Spent carrier tape leaves a benchtop machine through a wide mouth in its right side wall. The mouth needs a frame that hides the raw gap round the chute and has no edge to catch the tape.

Measured from the mouth's lower front inside corner:

- The chute is 496 mm wide inside, of 1.2 mm steel sheet, and ends flush with the wall's outer face.
- The wall's opening is 2 mm larger than the chute's inside at the front, rear and bottom. It is open at the top, where the deck closes it 77 mm up.
- Chute and frame are lowered into place together with the deck.
- A switch's bezel begins 35.5 mm in front of the mouth.
- It is seen and touched by the user, and carries no load but the tape's rubbing.

Yearly need: 400.

A flat U of 1.2 mm steel is enough, since nothing loads it. It is laser-cut in one piece, welded to the chute's end and powder-coated. Equal thickness makes the weld easy. It is run in short stitches on the inside and ground flush: outside, the wall's opening leaves only 0.8 mm beside the chute's sheet, too little for a bead.

The inner edge follows the chute's inside faces exactly, so tape slides out without meeting a step. The band is 18 mm wide. That covers the 2 mm margin of the wall's opening with 16 mm to spare, and stays 17.5 mm clear of the switch.

The top stays open: the deck closes the mouth there, and the U can come down outside the wall while the chute passes through the notch. The outer corners have a 3 mm radius for the hand, and the inner ones 1 mm. The U's two upper ends are rounded in the same way: they stand 1.2 mm proud of the deck's edge, where a hand would catch on square corners.

The model, in CadQuery:

```python
"""Chute rim, in the machine's coordinates: x to the right, y to the rear, z up. The mouth's lower front inside corner, on the wall's outer face, lies at (305, 108, 95)."""

import cadquery as cq

HALF_WIDTH = 305
SHELL_TOP = 172
RECESS_Y = (108, 604)
RECESS_Z = 95
RIM = 18
CHUTE_SHEET = 1.2

y0, y1 = RECESS_Y
result = (
    cq.Workplane("YZ")
    .workplane(offset=HALF_WIDTH)
    .polyline([
        (y0 - RIM, SHELL_TOP), (y0 - RIM, RECESS_Z - RIM), (y1 + RIM, RECESS_Z - RIM), (y1 + RIM, SHELL_TOP),
        (y1, SHELL_TOP), (y1, RECESS_Z), (y0, RECESS_Z), (y0, SHELL_TOP),
    ])
    .close()
    .extrude(CHUTE_SHEET)
    # the mouth's corners, then the rim's outer ones
    .edges("|X and (not (<Y or >Y))")
    .fillet(1)
    .edges("|X and (<Y or >Y)")
    .fillet(3)
)
```
